The overhead guard of a stand-on truck hangs between two posts, and I need the side member that joins roof to post. One per side, 400 a year.

Take the roof's front face and top plane as datum, measuring back and down. Each post is 25 mm plate against the member's outer face. Four M10 x 40 button screws come through it, at 67 and 222 mm back, each at 16 and 40 mm down. A cover plate is welded along the top. On the inner face, a front bar 55 mm deep is welded at 0-10 mm back, a rear bar 45 mm deep at 452-467 mm, and a brace 40 mm deep at 144-214 mm.

Goods may fall on the roof. Before the drop test, size it for 5 kN down at the rear bar. Nobody can reach a nut on the inside once the roof is welded.

The rear of the roof overhangs its screws, so this member is a cantilever. I make it a flat S355 bar on edge, 474 x 55 x 15 mm, laser-cut, drilled and tapped. It needs no hand, so one part serves both sides.

With no access for nuts, the screws thread into the bar. A 40 mm screw through the 25 mm post leaves 15 mm of thread, one and a half diameters, and that sets the thickness.

From the rear screws to the rear bar is 238 mm. 5 kN there gives 1.19 kNm. Through the two screw holes the section modulus is about 5,900 mm³, so the stress is 202 MPa against 355, without counting the cover plate.

The 55 mm depth matches the front bar. The bar runs 7 mm past the rear bar, which leaves room for a weld behind it.

The part in build123d (millimetres):

```python
"""Roof side, sketched from the truck's datum: the roof's front face is at x = 812 and its top plane at y = 2296, so back is -x and down is -y."""

import math
from build123d import *

POST_Y = 508
ROOF_Z = 2296
ROOF_BAR_T = 10
ROOF_BAR_H = 55
ROOF_FRONT = 812
ROOF_FRAME_T = 15
ROOF_Y = POST_Y - ROOF_FRAME_T  # inner face of a side bar
ROOF_SCREWS = [(x, z) for x in (590, 745) for z in (2256, 2280)]
SLAT_L = 494
ROOF_BOW = [(360, ROOF_Y), *[(ROOF_FRONT - ROOF_BAR_T - SLAT_L, y, 1850) for y in (188, -188)], (360, -ROOF_Y)]  # front face of the rear bar
CUT = Mode.SUBTRACT


def course(points, closed=False):
    """A wire through the corners (u, v[, radius]), with an arc at each one that has a radius."""
    edges, first, last = [], None, None
    for k, p in enumerate(points):
        start = end = here = Vector(p[:2])
        if len(p) > 2:
            a, b = ((Vector(q[:2]) - here).normalized() for q in (points[k - 1], points[(k + 1) % len(points)]))
            reach = p[2] / math.tan(math.radians(a.get_angle(b)) / 2)
            start, end = here + a * reach, here + b * reach
        if k and (start - last).length > 1e-6:
            edges.append(Edge.make_line(last, start))
        if len(p) > 2:
            edges.append(Edge.make_tangent_arc(start, -a, end))
        first, last = first if k else start, end
    if closed and (first - last).length > 1e-6:
        edges.append(Edge.make_line(last, first))
    return Wire(edges)


def area(points):
    clockwise = sum(p[0] * q[1] - p[1] * q[0] for p, q in zip(points, points[1:] + points[:1])) < 0
    return Face(course(points[::-1] if clockwise else points, True))


def outline(points, mode=Mode.ADD):
    add(area(points), mode=mode)


def box(u0, u1, v0, v1, radius=0):
    """Corners of a rectangle, clockwise."""
    return [(u, v, radius)[: 3 if radius else 2] for u, v in ((u0, v0), (u0, v1), (u1, v1), (u1, v0))]


def holes(d, points, mode=CUT):
    with Locations(*points):
        Circle(d / 2, mode=mode)


with BuildPart() as p:
    with BuildSketch():
        outline(box(ROOF_BOW[0][0] - 22, ROOF_FRONT, ROOF_Z - ROOF_BAR_H, ROOF_Z))
        holes(10, ROOF_SCREWS)
    extrude(amount=ROOF_FRAME_T)

result = p.part
```
